Design the upright shaft that carries the worm of a camera's tilt drive. Heights count from the worm's middle. The worm is 23 mm long with a 5 mm bore, and an M3 set screw at -8.3 mm must drive it. Against each end of the worm sits a ball bearing, 5 mm bore and 4 mm wide, already in its bracket when the shaft goes in from above.

A belt pulley with a 5 mm bore spans 17.8 to 32.8 mm. Its set screws are at 29.8 mm, and the belt pulls with up to 30 N at 22.3 mm. The shaft turns at 333 rpm and carries 0.13 N m. When someone forces the camera, the wheel pushes the worm with 150 N along the shaft at 6 mm radius, and 55 N across it. Nothing may work loose or slide down. 1,000 a year.

Because the shaft drops through pulley-side bearing, worm and lower bearing in turn, it has one diameter all the way: 5 mm. It is ground to k5 for a light press in both inner rings.

The forced load bends it most at the worm's middle. The cross push gives 55 x 27 / 4 = 370 N mm, and the offset thrust adds 450. With the drive's own force and the belt's pull this is about 70 MPa, which stainless 303 carries.

A groove for a DIN 6799 clip starts at 15.5 mm, level with the upper bearing's top. The clip shows when the shaft is fully down, and stops it sliding lower. The groove leaves a 4 mm core, where the belt causes about 32 MPa.

Two flats, 0.5 mm deep and 4 mm long, take the worm's set screw and one of the pulley's. They are milled in one set-up on the same side, so the visible upper one shows where the hidden one lies. The shaft is 47.5 mm long, from sawn rod.

The part in CadQuery (millimetres):

```python
"""Worm shaft. Ground to k5, a light press in both inner rings, down to its clip. The flat for the pulley shows where the hidden one for the worm lies."""

import cadquery as cq

TILT_Z = 184
MOTOR_SHAFT_L = 22
WORM_BEARING = (5, 13, 4, 7.3)
WORM_L = 23
WORM_SCREW_Z = -8.3
WORM_FLAT = 0.5
TILT_MOTOR_Z = 194

WORM_BORE, _, WORM_WIDE, _ = WORM_BEARING
WORM_SHAFT = (-WORM_L / 2 - WORM_WIDE, TILT_MOTOR_Z + MOTOR_SHAFT_L - TILT_Z)
WORM_CLIP, WORM_CLIP_Z = (4, 9, 0.7), WORM_L / 2 + WORM_WIDE  # DIN 6799: groove, outside, thickness
WORM_FLAT_RUNS = [(WORM_SCREW_Z - 2, WORM_SCREW_Z + 2), (WORM_SHAFT[1] - 4, WORM_SHAFT[1])]

r, (low, high) = WORM_BORE / 2, WORM_SHAFT
shaft = (
    cq.Workplane("XY", origin=(0, 0, low))
    .circle(r)
    .extrude(high - low)
    .faces("<Z or >Z")
    .edges()
    .chamfer(0.3)
)

groove = (
    cq.Workplane("XY", origin=(0, 0, WORM_CLIP_Z))
    .circle(WORM_BORE)
    .circle(WORM_CLIP[0] / 2)
    .extrude(WORM_CLIP[2] + 0.05)
)
shaft = shaft.cut(groove)

for start, end in WORM_FLAT_RUNS:
    flat = cq.Workplane("XY", origin=(r - WORM_FLAT, 0, start)).box(
        r + WORM_FLAT, 2 * r, end - start, centered=(False, True, False)
    )
    shaft = shaft.cut(flat)

result = shaft
```
